A small gantry needs its cross beam, 150 a year, to carry a 1.3 kg head on a linear rail and to sag under it by no more than 0.05 mm. Taking the middle of the underside as datum, x along the beam, it rests on two end blocks over carriages 580 mm apart: M5 carriage screws pass down at x = ±274 and ±306, y = ±18, the blocks' own M5 threads lie at (±258, ±18), and their 4 mm dowels stand up at (±266, 0) and (±302, 0). The rail, 15 mm wide and 495 long with thirteen M3 screws at a pitch of 40, lies against the front at y = -24 with its middle 12.5 mm up and must be straight, and the top takes cable chains at x = 218 and 270 and a switch at (-232, -17).

Sag and a straight rail are what count. A bar of 6061, 624 x 48 x 25 mm, is wide enough for the carriage screws' counterbores, which end 1.25 mm from its edges.

A pocket of 416 x 31 x 19 mm from beneath takes out 0.66 kg that the gantry would otherwise have to accelerate. It leaves a 6 mm top, an 11 mm front wall and a 6 mm rear wall. The front wall is the thicker because the rail's M3 holes go 8.5 mm into it. The remaining section has about 34,000 mm⁴, so the head bends it by 13 x 580³ / (48 x 69,000 x 34,000) = 0.02 mm.

The rail lies on a shoulder that stands 2 mm out from the front face. Face and shoulder are milled in one set-up, so the rail is pushed against a straight edge instead of being set with an indicator. The dowel holes are blind, from beneath.

CAD program (CadQuery, mm):

```python
"""Beam. The origin lies 19 mm below the middle of the underside, which is at z = 19."""

import math
import cadquery as cq

BOTH = (-1, 1)
PITCH = {2: 0.4, 3: 0.5, 4: 0.7, 5: 0.8, 6: 1}
CLEARANCE = {2: 2.4, 3: 3.4, 4: 4.5, 5: 5.5}
COUNTERBORE = {3: 6.5, 4: 8, 5: 9.5}
DOWEL = 4
DOWEL_SLIP = 4.02
LEAD_IN = 0.5
MGN15 = dict(w=15, pitch=40)
HGH20CA_HOLES = (32, 36)
RAIL_X = 290
REAR_PILLAR_Y = (330, 348)
BEAM_Y = -148
BEAM_L, BEAM_W, BEAM_Z = 624, 48, (19, 44)
X_RAIL_L, X_RAIL_Z, X_RAIL_SHOULDER = 495, sum(BEAM_Z) / 2, 2
BEAM_TIES = [(i * 258, j * 18) for i in BOTH for j in BOTH]
BEAM_DOWELS = [(i * x, 0) for i in BOTH for x in (266, 302)]
CARRIAGE_SCREWS = [(k * RAIL_X + i * HGH20CA_HOLES[0] / 2, j * HGH20CA_HOLES[1] / 2) for k in BOTH for i in BOTH for j in BOTH]
X_SENSOR_AT = (-232, -17)
X_CHAIN = dict(screws=6)
Y_CHAIN = dict(pitch=28, screws=10)
X_CHAIN_START = (218, 10.5)  # on the beam
Y_CHAIN_X, Y_CHAIN_RUNS, Y_CHAIN_CAMBER, Y_CHAIN_RISING = 270, (23, 4), 4, 12
CHAIN_POST_T = 12
CHAIN_POST_Y = REAR_PILLAR_Y[1] + CHAIN_POST_T / 2

# The links around the loop cancel out along y, except the last, which runs back.
Y_CHAIN_REACH = Y_CHAIN["pitch"] * (
    Y_CHAIN_RUNS[0] - Y_CHAIN_RISING
    + Y_CHAIN_RISING * math.cos(math.radians(Y_CHAIN_CAMBER))
    - (Y_CHAIN_RUNS[1] + 1)
)
Y_CHAIN_END = round(CHAIN_POST_Y - Y_CHAIN_REACH - BEAM_Y, 2)

# Where the end links are screwed down
X_CHAIN_SCREWS = [(X_CHAIN_START[0], X_CHAIN_START[1] + i * X_CHAIN["screws"]) for i in BOTH]
Y_CHAIN_SCREWS = [(Y_CHAIN_X + i * Y_CHAIN["screws"], Y_CHAIN_END) for i in BOTH]

TOP = cq.Workplane("XY", origin=(0, 0, BEAM_Z[1]))
UNDERSIDE = cq.Workplane(cq.Plane(origin=(0, 0, BEAM_Z[0]), xDir=(1, 0, 0), normal=(0, 0, -1)))
RAIL_FACE = cq.Workplane("XZ", origin=(0, -BEAM_W / 2, X_RAIL_Z))


def rail_holes(rail, length):
    count = int((length - 10) // rail["pitch"]) + 1
    return [((k - (count - 1) / 2) * rail["pitch"], 0) for k in range(count)]


def tap(body, face, points, size, depth):
    """A blind thread, with its tapping hole two pitches deeper."""
    return (
        body.copyWorkplane(face)
        .pushPoints(points)
        .hole(size, depth)
        .copyWorkplane(face)
        .pushPoints(points)
        .hole(size - PITCH[size], depth + 2 * PITCH[size])
    )


def make_beam():
    bottom = cq.Workplane("XY", origin=(0, 0, BEAM_Z[0]))
    beam = bottom.box(BEAM_L, BEAM_W, BEAM_Z[1] - BEAM_Z[0], centered=(True, True, False))
    shoulder = (
        cq.Workplane("XY", origin=(0, -BEAM_W / 2 - X_RAIL_SHOULDER, BEAM_Z[0]))
        .box(BEAM_L, BEAM_W / 2 + X_RAIL_SHOULDER, X_RAIL_Z - MGN15["w"] / 2 - BEAM_Z[0], centered=(True, False, False))
    )
    pocket = (
        cq.Workplane("XY", origin=(0, 2.5, BEAM_Z[0]))
        .rect(416, 31)
        .extrude(19)
        .edges("|Z")
        .fillet(6)
    )
    beam = beam.union(shoulder).cut(pocket)

    # dowel holes, with their lead-in
    beam = (
        beam.copyWorkplane(UNDERSIDE)
        .pushPoints(BEAM_DOWELS)
        .cskHole(DOWEL_SLIP, DOWEL_SLIP + 2 * LEAD_IN, 90, depth=10)
        .copyWorkplane(UNDERSIDE)
        .pushPoints(BEAM_DOWELS)
        .hole(DOWEL - 0.2, 11)
    )
    beam = (
        beam.copyWorkplane(TOP)
        .pushPoints(CARRIAGE_SCREWS + BEAM_TIES)
        .cboreHole(CLEARANCE[5], COUNTERBORE[5], 8.5)
    )
    beam = tap(beam, TOP, X_CHAIN_SCREWS + Y_CHAIN_SCREWS, 3, 7)
    beam = tap(beam, RAIL_FACE, rail_holes(MGN15, X_RAIL_L), 3, 7.5)
    beam = tap(beam, TOP, [X_SENSOR_AT], 3, 8)
    return beam


result = make_beam()
```
